- Free-running wheel at the knee of a small rolling robot, on smooth floors and mats indoors.
- Datum: the face of the link's inner strip, measured outwards along the axle.
- An axle flange, 21 mm across, reaches 2 mm. Four screw heads on its 14 mm circle are 5.7 mm across and reach 3.65 mm.
- A 4 × 13 × 5 mm ball bearing sits on the axle from 5.5 to 10.5 mm. Its inner ring is 6.9 mm across.
- The outer strip starts at 12.5 mm.
- The wheel must hold its bearing in both directions.
- Rolling diameter 26 mm; the driven roller at the other end of the link is 26.4 mm.
- Load: up to the robot's full 20 N on one wheel, plus landing knocks.
- 40 a year.

Width is scarce here: 12.5 mm between the strips, with screw heads standing in it. The wheel takes 3 to 11.5 mm, 1 mm clear of the flange and of the outer strip. A dish 21 mm across and 1.2 mm deep lets it turn over the screw heads with 0.55 mm to spare.

Acetal turns cleanly, runs quietly and can be formed with heat. Tread and bearing seat are cut in one chucking, so they run true.

The seat is 12.95 mm for a light grip. An inner lip with a 10.5 mm bore stops the bearing's outer ring and clears the inner one. On the other side the seat is turned with an open mouth. Once the bearing is in, a hot ring-shaped tool presses a groove 0.5 mm deep round that mouth and so pushes a lip 0.5 mm inwards over the bearing; no retaining ring is needed. The tread has 1.5 mm edge radii and two shallow grooves.

The part in FreeCAD (millimetres):

```python
"""Knee wheel, drawn as staked over its bearing. Turn it to the outline with staked = False, which lets the bearing in."""

import FreeCAD as App
import Part
from FreeCAD import Vector

LEAD_IN = 0.3
PLASTIC_SEAT = 0.05
WHEEL_D, WHEEL_WIDTH, WHEEL_START, WHEEL_EDGE = 26, 8.5, 3, 1.5
TREAD_GROOVE, TREAD_DEPTH, TREAD_PITCH = 0.8, 0.5, 2.6
TREADS = [WHEEL_START + (WHEEL_WIDTH + side * TREAD_PITCH) / 2 for side in (-1, 1)]
WHEEL_DISH_D, WHEEL_DISH, WHEEL_LIP_D = 21, 1.2, 10.5
WHEEL_BEARING, WHEEL_BEARING_Z = (4, 13, 5, 6.9), 5.5           # 624: bore, outside, width, inner ring
WHEEL_SEAT_D, WHEEL_SEAT_END = WHEEL_BEARING[1] - PLASTIC_SEAT, WHEEL_BEARING_Z + WHEEL_BEARING[2]
STAKE, STAKE_GROOVE_D = 0.5, 14.4                               # the lip that is hot-staked over the bearing


def turned(outline):
    """A round piece about Z from its half section, given as (diameter, z) corners."""
    points = [Vector(d / 2, 0, z) for d, z in outline]
    face = Part.Face(Part.makePolygon(points + points[:1]))
    return Part.makeSolid(face.revolve(Vector(0, 0, 0), Vector(0, 0, 1), 360))


staked = True

inside, outside, seat, mouth = WHEEL_START, WHEEL_START + WHEEL_WIDTH, WHEEL_SEAT_D, WHEEL_SEAT_END + STAKE
lead_in = [(seat + 2 * LEAD_IN, mouth), (seat, mouth - LEAD_IN)]
lip = [(STAKE_GROOVE_D + 2 * STAKE, mouth), (STAKE_GROOVE_D, WHEEL_SEAT_END), (STAKE_GROOVE_D - 2 * STAKE, mouth),
       (seat - 2 * STAKE, mouth), (seat - 2 * STAKE, WHEEL_SEAT_END), (seat, WHEEL_SEAT_END)]
wheel = turned([(WHEEL_DISH_D, inside), (WHEEL_D, inside), (WHEEL_D, outside), (WHEEL_DISH_D, outside),
                (WHEEL_DISH_D, mouth), *(lip if staked else lead_in),
                (seat, WHEEL_BEARING_Z), (WHEEL_LIP_D, WHEEL_BEARING_Z), (WHEEL_LIP_D, inside + WHEEL_DISH),
                (WHEEL_DISH_D, inside + WHEEL_DISH)])
rims = [e for e in wheel.Edges if isinstance(e.Curve, Part.Circle) and abs(e.Curve.Radius - WHEEL_D / 2) < 1e-4]
wheel = wheel.makeFillet(WHEEL_EDGE, rims)
for z in TREADS:
    low, high = z - TREAD_GROOVE / 2, z + TREAD_GROOVE / 2
    floor_d, clear_d = WHEEL_D - 2 * TREAD_DEPTH, WHEEL_D + 2 * TREAD_DEPTH
    wheel = wheel.cut(turned([(floor_d, low), (clear_d, low), (clear_d, high), (floor_d, high)]))

result = wheel
Part.show(result)
```
